This is the lowest plate of a driverless pallet truck's body. It ties the body's feet together and carries the bumper. Datum: the steering axis, x toward the forks, y sideways. All features repeat at ±y.

- A rubber switch edge, 22 mm deep, is bonded round the rim: at x = -148 up to y = 176, sloping back 1 in 3 to y = 473, then straight to x = 115. Its lower edge is 25 mm above the floor.
- Two upright 16 mm webs stand on the plate at y = 158 to 174 and 202 to 218, from x = -75 to 68 and 90.
- A side foot stands at y = 431 to 450, x = 40 to 165.
- A scanner foot takes M6 screws at x = 26, y = 402 and 434.
- At this level the steered drive sweeps a 110 mm radius about the datum, and a caster 70 mm about (0, 297).
- The plate takes bumper knocks, but no payload.
- 600 a year, for indoor use.

The plate must reach every foot and follow the bumper, yet leave three wheels free to swing. One flat piece does both: S355 plate, 15.9 mm thick, plasma-cut and welded into the body. It needs no bends, and the thickness gives the scanner screws full M6 threads.

The outer rim is the bumper's own line, so the rubber bonds to a continuous cut edge. Inside, the plate is cut back to a frame. Its front strip is 20 mm wide at the centre, which leaves 18 mm to the drive's sweep. This is the narrowest section, and it sits directly behind the bumper. The caster bays keep at least 4 mm round the swinging wheels, with rounded corners.

Tongues run back under the webs and side feet. They stand out 4 mm beside each pair of webs, which gives the fillet welds a ledge.

CAD program (OpenSCAD, mm):

```openscad
// Base plate. The steering axis, the brief's datum, stands at x = -240 here, y = 0; z = 0 is the floor.

$fn = 96;
eps = 0.01;

LENGTH = 1640;
WIDTH = 990;
T16 = 15.88;
SIDES = [-1, 1];
FORK_LENGTH = 1230;
LINK_Y = 188;
LINK_GAP = 28;
WEB_IN = LINK_Y - LINK_GAP / 2 - T16;
WEB_OUT = LINK_Y + LINK_GAP / 2 + T16;
NOSE = FORK_LENGTH - LENGTH;
SIDE = 450;
BASE_Z = 25;
FRONT = -388;
FACET_Y = 176;
FACET_SLOPE = 1 / 3;
BUMPER_DEPTH = FRONT - NOSE;
BUMPER_END = -125;
SCANNER = [-262, 418];
SCANNER_FOOT_SCREWS = [[48, -16], [48, 16]];

function unit(v) = v / norm(v);

// Points of an arc about centre, from angle start through sweep.
function arc(centre, r, start, sweep) =
    let (steps = max(1, ceil($fn * abs(sweep) / 360)))
    [for (i = [0:steps]) centre + r * [cos(start + sweep * i / steps), sin(start + sweep * i / steps)]];

// One corner, rounded between its neighbours.
function corner(before, here, after, r) =
    let (
        back = unit(before - here),
        on = unit(after - here),
        half = acos(back * on) / 2,
        centre = here + unit(back + on) * r / sin(half),
        from = here + back * r / tan(half) - centre
    )
    arc(centre, r, atan2(from.y, from.x), sign(cross(on, back)) * (180 - 2 * half));

function xy(c) = [c.x, c.y];

// An outline from corners [x, y, radius]; radius 0 leaves a corner sharp.
module outline(corners) {
    n = len(corners);
    polygon([
        for (k = [0:n - 1])
            let (c = corners[k])
            each c.z == 0
                ? [xy(c)]
                : corner(xy(corners[(k + n - 1) % n]), xy(c), xy(corners[(k + 1) % n]), c.z)
    ]);
}

// The corners of a symmetric outline, from those of one half.
function mirrored(half) =
    concat(half, [for (k = [len(half) - 1:-1:0]) [half[k].x, -half[k].y, half[k].z]]);

function facet_x(y) = FRONT + (y - FACET_Y) * FACET_SLOPE;

BASE_RIM = [
    [FRONT, FACET_Y, 8],
    [facet_x(WIDTH / 2 - BUMPER_DEPTH), WIDTH / 2 - BUMPER_DEPTH, 20],
    [BUMPER_END, WIDTH / 2 - BUMPER_DEPTH, 0]
];

inner = [
    [BUMPER_END + 8, SIDE + 2, 0],
    [-75, SIDE + 2, 4],
    [-75, 425, 4],
    [-190, 425, 8],
    [-190, 372, 8],
    [-275, 372, 30],
    [-314, 330, 30],
    [-314, WEB_OUT + 4, 25],
    [-145, WEB_OUT + 4, 4],
    [-145, WEB_IN - 4, 4],
    [-295, WEB_IN - 4, 40],
    [-368, 62, 60]
];

module base() {
    translate([0, 0, BASE_Z])
        difference() {
            linear_extrude(T16)
                outline(mirrored(concat(BASE_RIM, inner)));
            for (s = SIDES, o = SCANNER_FOOT_SCREWS)
                translate([SCANNER.x + o.x, s * SCANNER.y + o.y, -eps])
                    cylinder(d = 6, h = T16 + 2 * eps);
        }
}

base();
```
